The moving plate of a belt axis. Datum: carriage middle, beam centreline, beam underside.

- Tool face z 147: M8 at y 0 and ±67.5, x ±90, ±115, ±140; outer rows also x ±25. Two 8 H7 at x ±75. Key 10 × 50.
- Guide blocks: tops z 129, centres (±100.5, 67.5), 48 wide, M6 on 35 × 35. Oil cartridges reach x ±156, z 123.
- Side brackets: 84 × 30, tops z 126, centres (±118, -129.5), three M8 at y -130, pitch 27. Each brings 8.1 kN sideways, 58.5 mm below its top.
- Belt clamp: 180 × 80, top z 127, centre (-70, 0). From there, M6 at ±25, ±55, ±82.5 and 5 mm pins at ±40, all at y ±34.
- A fixed hood, 82 wide, top z 127.5, passes under the +x end, as far in as x 45.
- Buffers: 25 mm, z 125.5, y ±47.5 at -x, ±55 at +x; 4,300 N a pair.

150 yearly.

Everything bolts to this plate, so it is one piece of 6061-T6, milled from above and then from below, with all seats under it cut in one set-up. It is 320 mm long and 25 mm thick. Pockets underneath take the blocks and the clamp and clear the hood by 1.5 mm. Over the blocks 18 mm remains for M8 threads.

The tool rests on three raised pads, 40 mm wide and 1 mm high. Between the brackets the front edge is cut back to y -95, which saves mass and leaves two ears. A bracket bends its ear with 8.1 kN × 58.5 mm = 474 N m, about 165 MPa across the screw bores in 20 mm of metal. 6061-T6 yields near 275 MPa.

At each end a 3.5 mm lug reaches down to z 113, 0.5 mm in front of the oil cartridge, so the buffer never strikes the plastic. It is thin: it is meant for a press at full thrust, not a crash. Two M5 threads in the back edge can hold a switch flag.

The part in CadQuery (millimetres):

```python
"""Carriage plate."""

import cadquery as cq


def grid(xs, ys):
    return [(x, y) for x in xs for y in ys]


def both(*sizes):
    return sorted(sign * size for size in sizes for sign in (-1, 1))


PITCH = {4: 0.7, 5: 0.8, 6: 1.0, 8: 1.25, 10: 1.5}
TAP_DRILL = {4: 3.3, 5: 4.2, 6: 5.0, 8: 6.8, 10: 8.5}
CLEARANCE = {4: 4.5, 6: 6.6, 8: 9.0, 10: 11.0}
COUNTERBORE = {4: (8, 4.2), 6: (11, 6.5), 8: (14, 8.2)}  # diameter, depth
RUN_OUT = 3  # pitches drilled past a blind thread
CARRIAGE_L = 320
BUFFER_D = 25
BEAM_W = 180
BEAM_H = 90
GRID = 45
OUTER_SLOT = 1.5 * GRID
POCKET_R = 6.5
RAIL_SEAT_DEPTH = 1
TOP_FOOT_Z = BEAM_H - RAIL_SEAT_DEPTH
BLOCK_W = 48
BLOCK_H = 40
BLOCK_HOLES = grid(both(17.5), both(17.5))
OILER_H = 34
PLATE_H = 138
BUFFER_Z, HEAD_BUFFER_Y, FAR_BUFFER_Y = PLATE_H - BUFFER_D / 2, 47.5, 55
REAM_RUN_OUT, REAM_STOCK = 0.7, 0.2
TABLE_Z, UNDER_Z, PAD_W, PAD_H = 147, 122, 40, 1
DECK_Z = TABLE_Z - PAD_H
BACK_Y, FRONT_Y, EDGE_BEVEL = BEAM_W / 2 + 5, -BEAM_W / 2 - 54.5, 2
NOTCH_Y, NOTCH_R = -BACK_Y, 5.5
PAD_ROWS = (-OUTER_SLOT, 0, OUTER_SLOT)
LOAD_HOLES = grid(both(90, 115, 140), PAD_ROWS) + grid(both(25), both(OUTER_SLOT))
LOCATORS, LOCATOR_D, LOCATOR_DEPTH = grid(both(75), [0]), 8, 15  # 8 H7
LOAD_KEY_L, LOAD_KEY_W, LOAD_KEY_DEPTH = 50, 10, 5  # for a key DIN 6885 10 x 8
FLAG_HOLES, FLAG_THREAD = grid(both(10), [134]), 12  # x, z in the back edge, for a switch flag
TOP_BLOCK_X, TOP_BORE_DEPTH = 100.5, 8.5
TOP_BLOCK_SCREWS = [(at + x, OUTER_SLOT + y) for at in both(TOP_BLOCK_X) for x, y in BLOCK_HOLES]
SEAT_Z, SEAT_X, SEAT_Y, SEAT_PLAY = TOP_FOOT_Z + BLOCK_H, 40, 43, 0.05  # block seats, with room to draw the grease plugs
SEAT_EDGE = OUTER_SLOT + BLOCK_W / 2 + SEAT_PLAY
RELIEF_X = 24  # room for the hood
LUG_T, LUG_Z = 3.5, BUFFER_Z - BUFFER_D / 2
LUG_EDGES = {-1: HEAD_BUFFER_Y + BUFFER_D / 2, 1: FAR_BUFFER_Y + BUFFER_D / 2}  # by end: from SEAT_Y to this y
NOSE_L, NOSE_RELIEF_L, NOSE_Z = 13, 17, TOP_FOOT_Z + OILER_H + 1  # the lug's root, over the cartridge
BRACKET_L = 84
BRACKET_T = 30
BRACKET_TOP = 126
BRACKET_X = (CARRIAGE_L - BRACKET_L) / 2
BRACKET_SCREWS = grid((-27, 0, 27), [-130])
BRACKET_BORE = (15, 9)
EAR_SCREWS = [(at + x, y) for at in both(BRACKET_X) for x, y in BRACKET_SCREWS]
CLAMP_L = 180
CLAMP_W = 80
CLAMP_PLAY = 0.3
CLAMP_X = (CLAMP_L - CARRIAGE_L) / 2
CLAMP_TOP = 127
CLAMP_ROW = 34
CLAMP_SCREWS, CLAMP_BORE = grid(both(25, 55, 82.5), both(CLAMP_ROW)), (11, 7)
CLAMP_PINS = grid(both(40), both(CLAMP_ROW))
PIN_D = 5
PIN_PLAY = 0.05


def tapped(body, points, size, depth):
    """A blind thread at each point."""
    body = body.pushPoints(points).hole(size, depth)
    return body.pushPoints(points).hole(TAP_DRILL[size], depth + RUN_OUT * PITCH[size])


def reamed(body, points, diameter, depth):
    """A blind H7 hole at each point."""
    body = body.pushPoints(points).hole(diameter, depth)
    return body.pushPoints(points).hole(diameter - REAM_STOCK, depth + REAM_RUN_OUT)


def rounded(corners, height):
    """A prism from z = 0 through corners (x, y) or (x, y, radius)."""
    prism = cq.Workplane("XY").polyline([corner[:2] for corner in corners]).close().extrude(height)
    for x, y, radius in (corner for corner in corners if len(corner) == 3):
        prism = prism.edges(cq.selectors.NearestToPointSelector((x, y, height / 2))).fillet(radius)
    return prism


def carriage_notch():
    end = CARRIAGE_L / 2 - BRACKET_L
    return [(end, FRONT_Y), (end, NOTCH_Y, NOTCH_R), (-end, NOTCH_Y, NOTCH_R), (-end, FRONT_Y)]


def carriage_pockets():
    """Outline and roof of each pocket underneath: a block seat, a seat with the hood's relief, the clamp's seat."""
    end, nose, side, r = CARRIAGE_L / 2, CARRIAGE_L / 2 - NOSE_L, CLAMP_W / 2 + CLAMP_PLAY, POCKET_R
    return [([(-end, LUG_EDGES[-1]), (-nose, LUG_EDGES[-1]), (-nose, SEAT_Y, r), (-SEAT_X, SEAT_Y, r), (-SEAT_X, SEAT_EDGE, r),
              (-end, SEAT_EDGE)], SEAT_Z),
            ([(end, SEAT_EDGE), (SEAT_X, SEAT_EDGE, r), (SEAT_X, SEAT_Y, r), (RELIEF_X, SEAT_Y, r), (RELIEF_X, -SEAT_Y, r),
              (end + 1, -SEAT_Y), (end + 1, SEAT_Y), (nose, SEAT_Y), (nose, LUG_EDGES[1]), (end, LUG_EDGES[1])], SEAT_Z),
            ([(-end, -side), (SEAT_X, -side, r), (SEAT_X, side, r), (-end, side)], CLAMP_TOP)]


section = [(BACK_Y, UNDER_Z), (BACK_Y, DECK_Z - EDGE_BEVEL), (BACK_Y - EDGE_BEVEL, DECK_Z)]
for row in reversed(PAD_ROWS):
    section += [(row + PAD_W / 2 + PAD_H, DECK_Z), (row + PAD_W / 2, TABLE_Z),
                (row - PAD_W / 2, TABLE_Z), (row - PAD_W / 2 - PAD_H, DECK_Z)]
section += [(FRONT_Y + EDGE_BEVEL, DECK_Z), (FRONT_Y, DECK_Z - EDGE_BEVEL), (FRONT_Y, BRACKET_TOP),
            (FRONT_Y + BRACKET_T, BRACKET_TOP), (FRONT_Y + BRACKET_T, UNDER_Z)]
plate = cq.Workplane("YZ").polyline(section).close().extrude(CARRIAGE_L / 2, both=True)

for outline, roof in carriage_pockets() + [(carriage_notch(), TABLE_Z)]:
    plate = plate.cut(rounded(outline, roof))

for side, edge in LUG_EDGES.items():
    lug = (
        cq.Workplane("XY", origin=(side * (CARRIAGE_L - LUG_T) / 2, SEAT_Y, LUG_Z))
        .box(LUG_T, edge - SEAT_Y, UNDER_Z - LUG_Z, centered=(True, False, False))
    )
    relief = (
        cq.Workplane("XY", origin=(side * (CARRIAGE_L / 2 - LUG_T - NOSE_RELIEF_L / 2), 0, 0))
        .box(NOSE_RELIEF_L, edge, NOSE_Z, centered=(True, False, False))
    )
    plate = plate.union(lug).cut(relief)

plate = (
    plate.copyWorkplane(cq.Workplane("XY", origin=(0, 0, TABLE_Z)))
    .slot2D(LOAD_KEY_L, LOAD_KEY_W)
    .cutBlind(-LOAD_KEY_DEPTH)
    .pushPoints(LOAD_HOLES)
    .hole(8)
    .pushPoints(TOP_BLOCK_SCREWS)
    .cboreHole(CLEARANCE[6], COUNTERBORE[6][0], TOP_BORE_DEPTH)
)
plate = reamed(plate, LOCATORS, LOCATOR_D, LOCATOR_DEPTH)

plate = (
    plate.copyWorkplane(cq.Workplane("XY", origin=(0, 0, DECK_Z)))
    .pushPoints(EAR_SCREWS)
    .cboreHole(CLEARANCE[8], *BRACKET_BORE)
)
plate = (
    plate.copyWorkplane(cq.Workplane("XY", origin=(CLAMP_X, 0, DECK_Z)))
    .pushPoints(CLAMP_SCREWS)
    .cboreHole(CLEARANCE[6], *CLAMP_BORE)
    .pushPoints(CLAMP_PINS)
    .hole(PIN_D + PIN_PLAY)
)

back = plate.copyWorkplane(cq.Workplane("ZX", origin=(0, BACK_Y, 0)))
plate = tapped(back, [(z, x) for x, z in FLAG_HOLES], 5, FLAG_THREAD)

result = plate
```
